- Closes the motor of a robot joint and carries its brake and electronics.
- Datum: motor sleeve's rear face, joint axis; heights outward, mm.
- Sleeve: 92 outside, 76.05 bore, three M3 threads on an 84 circle at 30°, 150° and 270°. The unit is later pushed through a 93 bore.
- Bearing 37 x 7 starts at height 0, with a 0.5 spring washer behind it.
- A clip on the shaft turns from height 9.5 on.
- Brake pin's guide, 11 across and 10 long, at radius 32.5, 225°; its top is at 11.5. Air under the pin must escape. Sideways blow: 510 N at height 13.
- Solenoid: two M3 screws, 13 either side of the guide, 5 deep.
- Three M3 board posts on the 84 circle at 60°, 180° and 300°.
- A 4 mm motor lead passes at 120°, radius 34 to 37, with its plug on.
- 150 a year.

The bearing seat must run true with the sleeve, so seat and spigot are turned in one chucking from 6061-T6. The holes and the slot follow on the mill.

The disc is 92 mm across and 9 mm thick, which leaves 0.5 mm under the turning clip. A 76 mm spigot, 1.5 long, centres it in the sleeve. The bearing's seat ends at a lip with a 33.5 mm bore, and the spring washer pushes from there.

The guide is pressed 7.5 mm deep, and 3 mm of metal remains under it. The 510 N blow acts about 7.7 mm above the middle of that seat and gives some 44 MPa at its edge, which the alloy bears. A 1.5 mm hole beside the pin's axis lets the air out, so the pin is not slowed.

The lead's slot is 9.5 mm wide and open at the rim, so the plug passes without being taken off.

CAD program (OpenSCAD, mm):

```openscad
// Large brake plate. The motor sleeve's rear face, from which the brief counts heights, lies at z = 11.

$fn = 96;
eps = 0.01;

BREAK = 0.5;  // lead-in chamfers
CLEAR = 3.4;  // clearance hole of an M3 screw
BEARING_WASHER = 0.5;
POST_TURN = 60;
SCREW_TURN = 30;
LEAD_TURN = 120;
PIN_TURN = 225;
PIN_GUIDE_WALL = 1.5;
PIN_GUIDE_PROUD = 2.5;
PIN_VENT = [1.5, 2.5];  // the vent's diameter, and its way from the pin's axis

sleeve = [92, 6, 11];  // outside, flange, rear face
bearing = [25, 37, 7];  // bore, outside, width
stator_d = 76;
plate = 9;
post_r = 42;
post_screw = 3;
pin = [32.5, 8, 10];  // the brake pin's radius from the axis, its diameter, its guide's length
solenoid_d = 19;
lead = [34, 9.525];  // radius at the windings, the slot's width

lip = bearing[1] - 3.5;
plate_top = sleeve[2] + plate;
guide_d = pin[1] + 2 * PIN_GUIDE_WALL;
guide_deep = pin[2] - PIN_GUIDE_PROUD;

outside = sleeve[0] / 2;
low = sleeve[2];
spigot = stator_d / 2;
spigot_long = 1.5;
seat = bearing[1] / 2 + 0.01;
floor_z = low + bearing[2] + BEARING_WASHER;
lip_break = 0.3;

module circle_of(count, r, z, start = 0) {
    for (k = [0 : count - 1])
        rotate([0, 0, start + 360 * k / count])
            translate([r, 0, z])
                children();
}

// Downward from the origin.
module drill(d, depth) {
    translate([0, 0, -depth])
        cylinder(d = d, h = depth + eps);
}

// On the brake pin's axis, so far above the brake plate.
module pin_place(z) {
    rotate([0, 0, PIN_TURN])
        translate([pin[0], 0, plate_top + z])
            children();
}

module solenoid_screws(z) {
    pin_place(z)
        for (s = [-1, 1])
            translate([0, s * (solenoid_d / 2 + post_screw + 0.5), 0])
                children();
}

module body() {
    bottom = low - spigot_long;
    rotate_extrude($fn = 288)
        polygon([
            [seat, bottom + BREAK],
            [seat + BREAK, bottom],
            [spigot - BREAK, bottom],
            [spigot, bottom + BREAK],
            [spigot, low],
            [outside, low],
            [outside, plate_top - BREAK],
            [outside - BREAK, plate_top],
            [lip / 2 + lip_break, plate_top],
            [lip / 2, plate_top - lip_break],
            [lip / 2, floor_z],
            [seat, floor_z]
        ]);
}

module lead_slot() {
    rotate([0, 0, LEAD_TURN])
        translate([0, 0, plate_top - plate - 2])
            linear_extrude(plate + 2 + eps)
                hull()
                    for (x = [lead[0], 2 * outside - lead[0]])
                        translate([x, 0])
                            circle(d = lead[1]);
}

difference() {
    body();
    circle_of(3, post_r, plate_top, SCREW_TURN)
        drill(CLEAR, plate + eps);
    circle_of(3, post_r, plate_top, POST_TURN)
        drill(post_screw, plate + eps);
    solenoid_screws(0)
        drill(post_screw, plate + spigot_long + eps);
    pin_place(0)
        drill(guide_d, guide_deep);
    pin_place(0)
        translate([-PIN_VENT[1], 0, 0])
            drill(PIN_VENT[0], plate + spigot_long + eps);
    lead_slot();
}
```
